A thumb screw sets how hard a roller presses on solder wire, by compressing a spring. Your part holds that screw on the feeder's mounting plate.

Datum: the wire at the drive wheel; x across, z up along the wire, y back to the plate's face at y = 12.
- The thumb screw is M6 and lies along x at y = 7, z = 35. Its 8 mm head is on the −x side and must seat on the part at x = −26, as the end of its travel. The spring begins at x = −11 and pushes back with up to 60 N.
- The plate offers an M3 thread at x = −21.5, z = 21, and a 3 mm dowel hole at x = −21.5, z = 28.
- Stay between x = −28 and −12, and between z = 10 and 46; screw heads and wheels lie beyond.

The setting is changed often, by hand. Yearly need: 60.

The spring pushes 14 mm above the only fixing screw, so it tries to turn the part on the plate. A dowel 7 mm above the screw stops that: 60 N × 14 / 7 = 120 N on a 3 mm steel pin, which is little. The dowel is pressed into a blind reamed hole here and slips into the plate.

The block is 9 mm wide, which gives the M6 thread one and a half diameters. The thread goes right through, and the face at x = −26 is the flat seat for the thumb screw's head.

It is 12 mm deep and 33 high, with 6 mm of metal above the thread. The M3 head sinks 3.2 mm into the front. The lower right corner is cut off at a slant.

It is milled from 6061-T6 flat bar in three set-ups, one for each direction of holes, and anodised.

CAD program (CadQuery, mm):

```python
"""Adjuster block."""

import cadquery as cq

CLEAR = {2: 2.4, 2.5: 2.9, 3: 3.4, 4: 4.5, 5: 5.5, 6: 6.6}
SINK = {2.5: 5, 3: 6.5, 4: 8, 5: 9.5}
SUNK = {2.5: 2.7, 3: 3.2, 4: 4.4, 5: 5.5}  # depth of a counterbore
DOWEL_D, DOWEL_L = 3, 8
DOWEL_SEAT = DOWEL_L / 2
PRESS = 0.02  # a dowel's hole is reamed so much under size in one piece, and so much over in the other
DOWEL_TIGHT = DOWEL_D - PRESS
PILOT_UNDER, PILOT_DEEP = 0.2, 0.6  # the drilled hole that goes on under a reamed seat
LEAD_IN = 0.3
FACE_Y = 12
LEVER_PIVOT = (12, 22.5)
SPRING_Y = 7
SPRING_Z = LEVER_PIVOT[1] + 12.5
ADJUST_BLOCK_X, ADJUST_BLOCK_Z, ADJUST_BLOCK_HEEL = (-26, -17), (11, 44), 17
ADJUST_BLOCK_SCREW, ADJUST_BLOCK_DOWEL = (-21.5, 21), (-21.5, 28)


def pin_seat(body, plane, d=DOWEL_TIGHT, depth=DOWEL_SEAT):
    """A blind reamed hole: the pin bottoms on the step to the narrower drilled one."""
    return (
        body.copyWorkplane(plane)
        .cskHole(d, d + 2 * LEAD_IN, 90, depth)
        .copyWorkplane(plane)
        .hole(round(d) - PILOT_UNDER, depth + PILOT_DEEP)
    )


(left, right), (low, high) = ADJUST_BLOCK_X, ADJUST_BLOCK_Z
holder = (
    cq.Workplane("XZ", origin=(0, FACE_Y, 0))
    .polyline([(left, low), (left + 1.5, low), (right, ADJUST_BLOCK_HEEL), (right, high), (left, high)])
    .close()
    .extrude(FACE_Y)
)
holder = (
    holder.copyWorkplane(cq.Workplane("XZ"))
    .pushPoints([ADJUST_BLOCK_SCREW])
    .cboreHole(CLEAR[3], SINK[3], SUNK[3])
)
dowel_x, dowel_z = ADJUST_BLOCK_DOWEL
holder = pin_seat(holder, cq.Workplane("ZX", origin=(dowel_x, FACE_Y, dowel_z)))
holder = (
    holder.copyWorkplane(cq.Workplane("YZ", origin=(right, 0, 0)))
    .pushPoints([(SPRING_Y, SPRING_Z)])
    .hole(6)
)

result = holder
```
